Two belt drives on a robot are tightened by sliding a gearbox along slots in its mounting plate; this part gives the adjusting screws something to push from. The gearbox has a flange 57 mm square and 8 mm thick, lying flat on the plate. The part sits on the same plate, its middle 47.5 mm from the gearbox's axis, over two M4 threads 16 mm apart. While a belt is fitted, the gearbox comes up to 7 mm nearer than its middle position. The pull to be held reaches about 800 N, and the flange must not skew. Four are needed a year.

To push the flange without skewing it, two M4 jack screws stand 36 mm apart, 18 mm to each side of its middle, and share the 800 N. They run 4 mm above the plate, half the flange's thickness, so they meet its edge squarely.

The block is 48 x 12 x 12 mm, cut by laser from 12 mm 6061-T6 plate and then drilled and tapped in a jig. Twelve millimetres of thread is three diameters, ample for a screw that is turned often in aluminium. The two 4.5 mm fixing holes sit between the jack screws, 16 mm apart, and cross them at a right angle without meeting them.

With the gearbox in its middle position, the gap to its edge is 47.5 - 28.5 - 6 = 13 mm. That leaves 6 mm when it is pushed fully toward the block.

The model, in CadQuery:

```python
"""Jack block."""

import cadquery as cq

CLEAR = {3: 3.4, 4: 4.5, 5: 5.5, 6: 6.6, 8: 9}
GEAR_FLANGE = 8
JACK_L = 48
JACK_T = 12
JACK_SPAN = 36
JACK_FIXING = 16

block = (
    cq.Workplane("XY")
    .box(JACK_L, JACK_T, JACK_T, centered=(True, True, False))
    .edges("|Z")
    .fillet(1)
    .faces(">Z")
    .workplane()
    .pushPoints([(side * JACK_FIXING / 2, 0) for side in (-1, 1)])
    .hole(CLEAR[4])
)

tapped = (
    cq.Workplane("XZ", origin=(0, JACK_T / 2, GEAR_FLANGE / 2))
    .pushPoints([(side * JACK_SPAN / 2, 0) for side in (-1, 1)])
    .circle(4 / 2)
    .extrude(JACK_T)
)

result = block.cut(tapped)
```
